The warning lamp on the end of our transfer cart has a thin plastic flange that would crack under bare screw heads or a passing pallet. Give it a protective surround.

Centre everything on the lamp. Its flange is 116 mm square and 2 thick, lies on a 10 mm steel plate, and has 4.5 mm holes at ±51 both ways, over M4 threads in the plate. Inside the flange the lamp is open over 86 mm square. The domed lens is 70 mm in diameter and stands 18 mm out from the plate; its light must not be masked to the sides. The cart works indoors and in rain. One per cart, 120 carts a year.

A flat steel frame spreads the screws' grip over the whole plastic flange and takes the knocks. I cut it by laser from 3 mm DC01 and powder coat it against the rain.

It is 118 mm square, so it stands 1 mm past the flange all round and a scrape meets steel first. The window is 90 mm square. That covers the flange but stays clear of the lamp's open face, with 10 mm between frame and lens at the closest.

The front lies 5 mm off the plate while the lens reaches 18, so 13 mm of lens shows from the side.

Four 4.5 mm holes match the lamp's own. An M4 x 12 screw passes 5 mm of frame and flange and holds in 7 mm of plate. Corners have a 3 mm radius, inside and out.

The model, in FreeCAD:

```python
"""Beacon bezel."""

import FreeCAD as App
import Part
from FreeCAD import Vector

BEZEL = 118
BEZEL_WINDOW = 90
BEZEL_T = 3
BEZEL_SCREWS = 102
CLEAR = {3: 3.4, 4: 4.5, 5: 5.5, 6: 6.6, 8: 9, 10: 11, 12: 13.5, 16: 17.5, 20: 22}
SIDES = (-1, 1)


def rounded_plate(size, thickness, radius):
    """Square plate centred on the origin, with rounded upright edges."""
    plate = Part.makeBox(size, size, thickness, Vector(-size / 2, -size / 2, 0))
    upright = [e for e in plate.Edges if abs(e.CenterOfMass.z - thickness / 2) < 1e-6]
    return plate.makeFillet(radius, upright)


def holes(places, d):
    """Cylinders to cut holes through the bezel."""
    return [Part.makeCylinder(d / 2, BEZEL_T, Vector(x, y, 0)) for x, y in places]


BEZEL_HOLES = [(x * BEZEL_SCREWS / 2, y * BEZEL_SCREWS / 2) for x in SIDES for y in SIDES]


def make_beacon_bezel():
    bezel = rounded_plate(BEZEL, BEZEL_T, 3)
    bezel = bezel.cut(rounded_plate(BEZEL_WINDOW, BEZEL_T, 3))
    return bezel.cut(holes(BEZEL_HOLES, CLEAR[4]))


result = make_beacon_bezel()
Part.show(result)
```
